A relay socket is held on its DIN rail by a slider that snaps behind the lower lip and is pulled back 2.5 mm by a 0.8 mm screwdriver, against a spring of 6 to 14 N; 300,000 are needed a year. From the socket's coil end (x) and its foot (z), the lip is 1 mm thick with its edge at x 15.85 and its face at z 3.5; the guide is 13.3 mm wide, with grooves 16.3 mm across from z 1.55 to 3.5. A fixed lug 4.4 mm wide reaches down to z 1.65 between x 1.2 and 3.1 and carries one end of the spring, 2.4 mm in diameter, 13.7 mm free and 12 mm fitted, axis at z 2.1; the housing's end wall at x 0 has an opening 13.4 mm wide, and the slider must stay in its guide before that wall is fitted.

It has to slide dry in a plastic guide, so I mould it in acetal. Runners 1.65 mm thick stand out 1.5 mm on each side of a 13 mm body and ride in the grooves.

The nose has a ramp of about 47 degrees, which the lip pushes back as the socket swings down. Behind the tip a 45 degree chamfer presses on the lip's edge and takes up the play.

At rest two ears, 16 mm across, stop on the outside of the end wall and keep the spring preloaded. When the latch is pulled, a shoulder meets the lug after 2.5 mm, with the spring still 9.5 mm long. Two small barbs click past the lug and hold the slider in the loose guide.

The spring's pocket is 16.1 mm long, so the spring drops in unstressed. Two slots core the body. The tab stands 3.5 mm out of the housing, with a 1.1 x 4 mm slot for the screwdriver.

The model, in FreeCAD:

```python
"""Rail latch. Slider with a ramped nose for the rail's lip and a tab for a screwdriver."""

import math

import FreeCAD as App
import Part
from FreeCAD import Vector

DRAFT = 0.5
WALL = 1.2
PLAY = 0.1
RAIL_FLOOR = 3.5
LATCH_WIDTH, LATCH_TAB, LATCH_CORNER, LATCH_STROKE = 13, 3.5, 1.5, 2.5
LATCH_TOP = RAIL_FLOOR - 1.5 * PLAY
NOSE = [(15.6, 0), (17.4, 1.9), (17.4, 2.25), (16.6, 2.3), (16, 2.9), (16, LATCH_TOP)]
RUNNER_SPAN, RUNNER_FOOT, RUNNER_END = 16, 1.7, 15.7
RUNNER_START, EAR, EAR_LEAD_IN = 4, 1.2, 0.4
LATCH_CORING = [(1.5, 14.5, side * 4.25, 1.6) for side in (-1, 1)]
PRY_X, PRY_SLOT = -1, (1.1, 4)
LUG_END, LUG_WIDTH, LUG_FOOT = 3.1, 4.4, 1.65
BARB = [(-0.4, 1.4), (1.1, 1.4), (1.1, 2.1), (0.7, 2.1)]  # clicks past the lug and keeps the sprung latch in the loose base
SPRING_OUTER = 2.4
SPRING_FITTED = 12
SPRING_Z = 2.1


def drafted(x0, x1, y, width, tip, root):
    """A rib, post or core that has these sizes at the height of its tip and widens toward its root."""
    spread = abs(tip - root) * math.tan(math.radians(DRAFT))
    sections = []
    for z, grow in ((root, spread), (tip, 0)):
        left, right = x0 - grow, x1 + grow
        front, back = y - width / 2 - grow, y + width / 2 + grow
        sections.append(Part.makePolygon([
            Vector(left, front, z), Vector(right, front, z), Vector(right, back, z),
            Vector(left, back, z), Vector(left, front, z)]))
    return Part.makeLoft(sections, True, True)


def crosswise(profile, half):
    """An XZ profile, extruded this far to each side of the middle."""
    points = [Vector(x, -half, z) for x, z in profile]
    return Part.Face(Part.makePolygon(points + points[:1])).extrude(Vector(0, 2 * half, 0))


flank, edge = LATCH_WIDTH / 2, RUNNER_SPAN / 2
latch = crosswise([(-LATCH_TAB, 0), *NOSE, (-LATCH_TAB, LATCH_TOP)], flank)
corners = [e for e in latch.Edges if e.BoundBox.XMax < 0 and e.BoundBox.ZLength > LATCH_TOP / 2]
latch = latch.makeChamfer(LATCH_CORNER, corners)

# runners, and ears that stop on the outside of the housing's end wall
height = LATCH_TOP - RUNNER_FOOT
runner = Part.makeBox(RUNNER_END - RUNNER_START, edge - flank, height, Vector(RUNNER_START, flank, RUNNER_FOOT))
outline = [Vector(x, y, RUNNER_FOOT) for x, y in
           [(LATCH_CORNER - LATCH_TAB, flank), (0, flank), (0, edge), (-EAR, edge)]]
ear = Part.Face(Part.makePolygon(outline + outline[:1])).extrude(Vector(0, 0, height))
sides = [runner, ear] + [s.mirror(Vector(0, 0, 0), Vector(0, 1, 0)) for s in (runner, ear)]
latch = latch.multiFuse(sides).removeSplitter()
lead_ins = [e for e in latch.Edges
            if abs(e.CenterOfMass.x) < PLAY and e.BoundBox.XLength < PLAY and e.CenterOfMass.z > LATCH_TOP - 0.01]
latch = latch.makeChamfer(EAR_LEAD_IN, lead_ins)

# groove for the base's lug, ending at the stop shoulder; barbs; pocket that takes the free spring; coring; screwdriver slot
latch = latch.cut(drafted(-LATCH_TAB - 1, LUG_END + LATCH_STROKE, 0, LUG_WIDTH + 4 * PLAY, LUG_FOOT - 2 * PLAY, LATCH_TOP))
latch = latch.fuse(crosswise(BARB, LUG_WIDTH)).removeSplitter()
latch = latch.cut(drafted(PRY_X, LUG_END + SPRING_FITTED, 0, SPRING_OUTER + 3 * PLAY, SPRING_Z - SPRING_OUTER / 2 - PLAY, LATCH_TOP))
for core in LATCH_CORING:
    latch = latch.cut(drafted(*core, WALL, LATCH_TOP))
slot = Part.makeBox(*PRY_SLOT, 2 * LATCH_TOP, Vector(PRY_X - PRY_SLOT[0] / 2, -PRY_SLOT[1] / 2, -LATCH_TOP))
latch = latch.cut(slot)

result = latch.removeSplitter()
Part.show(result)
```
